- Anchors the wrist strap of a forearm orthosis on the outside of its support shell. The strap must slip on and off sideways.
- Strap: 25 mm wide, 1.2 mm thick, centred at x 14.5, z 37. It folds once round the anchor and pulls with 30 N, inward and down.
- Datum: x to the elbow, y into the arm, z up.
- Shell: outer face at about y −9; a through pocket along y, round-ended, 8.1 x 4.5 mm, centred at x −3.7, z 37.
- A small stud on the shell begins at x 31.5 and keeps the strap from wandering off. The strap must still pass edge-on between it and the anchor.
- Worn against clothes, wetted by sweat; 2,000 a year.

The strap must slip on from one end, so this is a cantilever: a post in the shell's pocket, and a rail that ends free at x 28.5. That leaves 3 mm before the stud, enough for a 1.2 mm strap.

The rail is 3.4 mm thick and tapers in height from 6.4 mm at the post to 4 mm at the tip. The strap pulls 13 mm from the post: 30 x 13 = 390 N mm. Bent across its thin way, the root has about 9.4 mm³, so it sees 42 MPa. Glass-filled polyamide takes that. The rail stands about 2 mm off the shell, so the strap passes behind it.

The post's tenon, 8 x 4.4 mm, leaves 0.05 mm all round for glue. It is drawn 10 mm long, but starts inside the post at y −11.9, so at most about 7 mm of it enters the shell. It is cored to 1.3 mm walls, because a solid post would sink in moulding. The tip and the post's outer edge are rounded for sleeves and skin.

CAD program (build123d, mm):

```python
"""Strap bar."""

import math
from functools import cache
from build123d import *

def frame(origin, yaw=0, pitch=0, roll=0):
    return Pos(origin) * Rot(Z=yaw) * Rot(Y=-pitch) * Rot(X=roll)


def at(place, *point):
    return (place * Pos(*point)).position


DRAFT = 1
TROUGH, TROUGH_R = frame((0, 7.2, 43), -2.3, 4, -90), 64
BLADE = [  # top edge x, z; upper wall y, z; ledge y, z; bottom edge x, z
    (0.5, 61, -8.8, 51, -8.9, 42, -7, 27), (8, 62, -9, 52, -9.2, 44, 7, 21), (22, 64, -9, 51, -9.3, 45, 24, 19),
    (38, 64, -8.5, 49, -10, 47, 40, 17), (52, 65, -8.5, 50, -11.5, 47, 54, 16), (63, 65, -8.5, 51, -12.5, 47, 65, 15),
    (70, 60, -6.5, 52, -13, 47, 74, 14), (82, 61, -6.5, 52, -14, 47, 86, 12), (97, 63, -6.5, 53, -15, 47, 100, 10),
    (106, 64, -6.5, 59, -15.5, 46, 111, 6), (116, 65, -6.5, 61, -15.5, 47, 121, 1), (130, 67, -6.5, 62.5, -15.5, 48.5, 135, 0),
    (144, 67, -6.5, 63, -15, 49, 148, 0), (154, 60, -6, 56, -11.5, 44, 156, 1), (163, 47, -3.5, 43, -6, 35, 163, 3),
    (169, 33, 2, 31, 1, 25, 168, 6), (172, 22, 13, 21, 12, 17, 171, 9), (172, 19, 24, 18, 23.5, 16, 172, 12)]
LIP_Y = 27  # the shell curls no further under the forearm than this
BAR_Y, BAR_Z, BAR_D, BAR_ROOT, BAR_TIP, BAR_FROM, BAR_TO = -12.9, 37, 3.4, 6.4, 4, 0, 28.5
BAR_POST_X, BAR_POST_L, BAR_POST_W = -3.7, 10, 7.4
TENON_L, TENON_W, TENON_H, TENON_WALL = 8, 4.4, 10, 1.3
THENAR = frame((-78, 36, 46), -12, -44)
SPIRAL = [  # edge nearer the elbow, edge nearer the fingers, thickness, width of the lead channel (0: right across)
    (at(THENAR, 4, -13, 0), at(THENAR, -4, -13, 0), 2.6, 5), (at(THENAR, 12, -11, 0), at(THENAR, -12, -11, 0), 4.5, 5),
    (at(THENAR, 11, 0, 0), at(THENAR, -13, 0, 0), 4.5, 5), (at(THENAR, 9, 15, -2.5), at(THENAR, -12, 15, 0), 4.5, 5),
    ((-70, 69, 37), (-89, 70, 53), 4.5, 5), ((-69, 87, 37.5), (-90, 85, 54), 5.5, 5), ((-61, 98, 41), (-79, 92, 59), 6.5, 11),
    ((-48, 99, 50), (-65, 89, 65), 7, 14), ((-37, 93, 61), (-54, 80, 71), 7, 16), ((-28, 81, 69), (-48, 68, 73), 6.5, 0),
    ((-21, 66, 73), (-44, 55, 76), 6.5, 0), ((-18, 48, 75), (-42, 42, 77), 6.5, 0), ((-15, 31, 74), (-39, 26, 73), 7.5, 0),
    ((-12, 19, 70), (-37, 15, 65), 8, 0), ((-7, 12, 65), (-29, 10, 52), 11.5, 0), ((-2, 11, 62), (-18, 9, 39), 15.5, 0)]
SPIRAL_CROWN = [(0.05, 0), (-0.01, 0.2), (0.02, 0.56), (0.12, 0.83), (0.22, 0.94), (0.3, 0.99), (0.39, 1.02), (0.47, 1.03),
                (0.56, 1.02), (0.76, 0.96), (0.96, 0.66), (1.02, 0.22), (0.95, 0)]  # across, and up as a share of the thickness
CHANNEL_RIM = 2.4


def curve(points, closed=False):
    """A smooth curve that follows its control points."""
    n = len(points)
    return Edge.make_bspline(points, list(range(n + 1)) if closed else [0] * 3 + list(range(n - 2)) + [n - 3] * 3, 3, periodic=closed)


def blend(rows, t):
    """The control points of the section at row number t, which may lie between two rows."""
    rows = [[2 * a - b for a, b in zip(rows[0], rows[1])], *rows, [2 * a - b for a, b in zip(rows[-1], rows[-2])]]
    k = min(int(t), len(rows) - 4)
    t -= k
    w = ((1 - t) ** 3, 3 * t**3 - 6 * t * t + 4, -3 * t**3 + 3 * t * t + 3 * t + 1, t**3)
    return [(a * w[0] + b * w[1] + c * w[2] + d * w[3]) / 6 for a, b, c, d in zip(*rows[k:k + 4])]


def flattened(points):
    normal = (points[-1] - points[0]).cross(points[len(points) // 2] - points[0]).normalized()
    return [p - normal * (p - points[0]).dot(normal) for p in points]


def arched(points):
    return Wire([curve(points), Edge.make_line(points[-1], points[0])])


def flow(rows, span=None, section=arched, per_row=2):
    """A solid lofted through the rows, or through a span of them."""
    first, last = span or (0, len(rows) - 1)
    count = max(round((last - first) * per_row), 16)
    cuts = [blend(rows, first + (last - first) * k / count) for k in range(count + 1)]
    return Solid.make_loft([section(points) for points in (flattened(cuts[0]), *cuts[1:-1], flattened(cuts[-1]))])


def heading(points, k):
    """The direction of a chain of points at its point k."""
    return sum(((b - a).normalized() for a, b in zip(points[max(k - 1, 0):k + 1], points[max(k, 1):k + 2])), Vector()).normalized()


def hollowed(rows, walls, past=1.5):
    """The rows of the room inside a wall, which may differ from row to row; it runs out past the rim."""
    walls = walls if isinstance(walls, tuple) else [walls] * len(rows)
    room = [[p + heading([r[j] for r in rows], i).cross(heading(row, j)).normalized() * walls[i] for j, p in enumerate(row)] for i, row in enumerate(rows)]
    return [[r[0] + (o[0] - o[1]).normalized() * past, *r[1:-1], r[-1] + (o[-1] - o[-2]).normalized() * past] for r, o in zip(room, rows)]


def across(x, z, y=0):
    """A place in the flexor support whose z points to the forearm."""
    return frame((x, y, z), roll=-90)


def trough_y(x, z, height=0):
    """The y of the flexor support's skin side, or of a layer that lies so far over it."""
    axis = TROUGH.x_axis.direction
    p, e = (v - axis * v.dot(axis) for v in (Vector(x, 0, z) - at(TROUGH, 0, 0, TROUGH_R), Vector(0, 1, 0)))
    return (-p.dot(e) - math.sqrt(p.dot(e) ** 2 - e.dot(e) * (p.dot(p) - (TROUGH_R - height) ** 2))) / e.dot(e)


def blade_row(top_x, top_z, wall_y, wall_z, ledge_y, ledge_z, foot_x, foot_z):
    """Across the flexor support: top edge, shoulder, upper wall, ledge, belly, keel."""
    top_y = max(trough_y(top_x, top_z) + 0.6, wall_y + 2)
    foot_y = max(min(trough_y(foot_x, foot_z + 2) + 0.6, LIP_Y), wall_y + 3)
    size, drop, reach = min(1, (top_z - foot_z) / 30), ledge_z - foot_z, foot_y - ledge_y
    shoulder, wall, ledge = Vector(wall_y + 0.6 * size, top_z - 0.6 * size), Vector(wall_y, wall_z), Vector(ledge_y, ledge_z)
    points = [Vector(top_y, top_z), Vector((top_y + wall_y) / 2, top_z - 0.25 * size), shoulder, shoulder * 0.3 + wall * 0.7, wall,
              wall * 0.8 + ledge * 0.2, wall * 0.15 + ledge * 0.85, ledge,
              *(ledge + Vector(reach * u, -drop * v) for u, v in ((0.002, 0.07), (0.03, 0.4), (0.24, 0.8), (0.68, 0.96), (1, 1)))]
    return [Vector(foot_x + (top_x - foot_x) * (p.Y - foot_z) / (top_z - foot_z), p.X, p.Y) for p in points]


@cache
def spiral_rows():
    """For each row of the spiral: its edge nearer the elbow, the way across, the way out, width, thickness and channel."""
    middles = [(Vector(a) + Vector(b)) / 2 for a, b, *_ in SPIRAL] + [Vector(-1.5, 9, 44)]
    return [(Vector(a), (way := Vector(b) - Vector(a)).normalized(), way.cross(heading(middles, k)).normalized(), way.length, thick, channel)
            for k, (a, b, thick, channel) in enumerate(SPIRAL)]


def spiral_form(profile):
    """Rows from a profile(width, thickness, rim of the channel), which gives points across and outward."""
    return [[a + way * s + out * t for s, t in profile(width, thick, (width - channel) / 2 if channel else CHANNEL_RIM)]
            for a, way, out, width, thick, channel in spiral_rows()]


@cache
def body_rows():
    return spiral_form(lambda width, thick, rim: [(width * s, thick * t) for s, t in SPIRAL_CROWN]) + [blade_row(*row) for row in BLADE]


@cache
def body_skin(stock=0):
    rows = body_rows()
    return flow(rows[:len(SPIRAL)] + hollowed(rows, -stock, past=0)[len(SPIRAL):], (0.5, len(rows) - 1))


def bar_tenon(gap=0, length=TENON_H):
    with BuildPart() as tenon:
        with BuildSketch(Plane(across(BAR_POST_X, BAR_Z, BAR_Y + 1))):
            SlotOverall(TENON_L + 2 * gap, TENON_W + 2 * gap)
        extrude(amount=length)
    return tenon.part


with BuildPart() as rail:
    for x, height in ((BAR_POST_X, BAR_ROOT), (BAR_FROM, BAR_ROOT), (BAR_TO, BAR_TIP)):
        with BuildSketch(Plane.YZ.offset(x)):
            with Locations((BAR_Y, BAR_Z)):
                SlotOverall(height, BAR_D, rotation=90)
    loft(ruled=True)
    fillet(rail.faces().sort_by(Axis.X)[-1].edges(), 1.2)
with BuildPart() as bar:
    with BuildSketch(Plane(across(BAR_POST_X, BAR_Z, BAR_Y - BAR_D / 2 - 0.4))):
        SlotOverall(BAR_POST_L, BAR_POST_W)
    extrude(amount=14, taper=-2)
    fillet(bar.faces().sort_by(Axis.Y)[0].edges(), 1.8)
    add(body_skin(), mode=Mode.SUBTRACT)
    add([bar_tenon(), rail.part])
    with BuildSketch(Plane(across(BAR_POST_X, BAR_Z, BAR_Y + 1 + TENON_H) * Rot(X=180))):  # the post is cored out
        SlotOverall(TENON_L - 2 * TENON_WALL, TENON_W - 2 * TENON_WALL)
    extrude(amount=TENON_H + 1, taper=DRAFT, mode=Mode.SUBTRACT)

result = bar.part
```
